- Holds a glass slide, 75 x 25 x 1, on the stage of a toy microscope; a child pushes the slide in from the front with one hand.
- Datum: the fixing hole's axis and the stage's top.
- Seat: a flat 1.8 above the stage in a boss 8.6 across, with a slot 6.7 wide that opens forward and a 2.35 pilot hole for an ST2.9 countersunk screw.
- The slide lies from 10 to 35 in front of the hole.
- Grip: 0.5 to 2 N on the slide.
- Objectives swing past 4.7 inboard of the hole's axis.
- Lifted thousands of times, sometimes roughly, indoors.
- Two per microscope, 200,000 a year.

A spring that children lift again and again suits acetal, moulded in one piece. The leaf is 6.5 mm wide, which fits the slot and stays clear of the objectives, and 1.1 mm thick.

From the root it slopes down to a rounded contact about 24 mm in front of the screw, moulded to lie about 0.3 mm below the stage's top. A 1 mm slide therefore lifts it 1.3 mm. With 20.7 mm of free leaf the stiffness is about 0.66 N/mm, so it presses with 0.9 N.

Past the contact the tip turns up, high enough for the slide's edge to pass under. The countersink would weaken a plain leaf just where it bends most, so the root is a pad 2.8 mm thick that fills the slot and cannot turn. Only the plain leaf in front of it flexes.

The model, in FreeCAD:

```python
"""Slide clip. The countersink lies in a stiff pad; only the plain leaf bends, and presses a slide with 1 N.

The fixing hole's axis is Z, and the front is toward -Y. Z = 0 is the leaf's underside at its root, 3.5 above the stage's top.
"""

import FreeCAD as App
import Part
from FreeCAD import Vector

RIB = 1.2
ROUND = 0.6
SEAT = 0.1
SCREW_D = 2.9
SINK = 1.7
CLEAR_D = 3.3
CLIP_W = 6.5
CLIP_TIP_T = 1.5
CLIP_L = 27.5
CLIP_RISE, CLIP_KNEE, CLIP_TOUCH, CLIP_LEAD, CLIP_DIP = 3.5, 6.5, 24, 1.8, 0.5
CLIP_SCREW_PROUD = 0.6
CLIP_T = 1.1
CLIP_PAD = 1.7


def nearest_edge(shape, point):
    """The edge whose middle is nearest to the point."""
    return min(shape.Edges, key=lambda edge: edge.CenterOfMass.distanceToPoint(point))


def side_profile(*corners):
    """A bar along X, its section through (y, z) or (y, z, radius) corners."""
    points = [Vector(-CLIP_W, corner[0], corner[1]) for corner in corners]
    bar = Part.Face(Part.makePolygon(points + points[:1])).extrude(Vector(2 * CLIP_W, 0, 0))
    for y, z, radius in (corner for corner in corners if corner[2:] and corner[2]):
        bar = bar.makeFillet(radius, [nearest_edge(bar, Vector(0, y, z))])
    return bar


def clip_underside():
    """From the screw, down to where it presses on the stage, and up again to let a 75 x 25 x 1 slide in."""
    return [(CLIP_W, 0, 0), (-CLIP_KNEE, 0, 15), (-CLIP_TOUCH, -CLIP_RISE - CLIP_DIP, 3), (-CLIP_L - ROUND, CLIP_LEAD - CLIP_RISE, 0)]


under = clip_underside()
over = [(y, z + t, radius + change * t) for (y, z, radius), t, change in zip(under, (CLIP_T, CLIP_T, CLIP_T, CLIP_TIP_T), (0, 1, -0.5, 0))]
pad = (CLIP_W, -CLIP_PAD), (-CLIP_W / 2, -CLIP_PAD), (-CLIP_W / 2 - SEAT, 0, RIB)

bottom = -2 * CLIP_RISE
right = Vector(CLIP_W / 2, 0, bottom)
left = Vector(-CLIP_W / 2, 0, bottom)
arc = Part.Arc(right, Vector(0, CLIP_W / 2, bottom), left).toShape()
sides = Part.makePolygon([left, Vector(-CLIP_W / 2, -CLIP_L, bottom), Vector(CLIP_W / 2, -CLIP_L, bottom), right])
clip = Part.Face(Part.Wire([arc] + sides.Edges)).extrude(Vector(0, 0, 4 * CLIP_RISE))
clip = clip.makeFillet(ROUND, [nearest_edge(clip, Vector(x, -CLIP_L, 0)) for x in (-CLIP_W / 2, CLIP_W / 2)])
clip = clip.common(side_profile(*pad, *under[1:], *over[::-1]))

# The fillet runs on from the tip's upper edge around the whole top
clip = clip.makeFillet(ROUND / 2, [nearest_edge(clip, Vector(0, -CLIP_L, 0))])

sink_r = SCREW_D / 2 + SINK
clip = clip.cut(Part.makeCylinder(CLEAR_D / 2, 4 * CLIP_RISE, Vector(0, 0, bottom)))
clip = clip.cut(Part.makeCone(0, sink_r, sink_r, Vector(0, 0, CLIP_T + CLIP_SCREW_PROUD - sink_r)))  # ISO 15065

result = clip
Part.show(result)
```
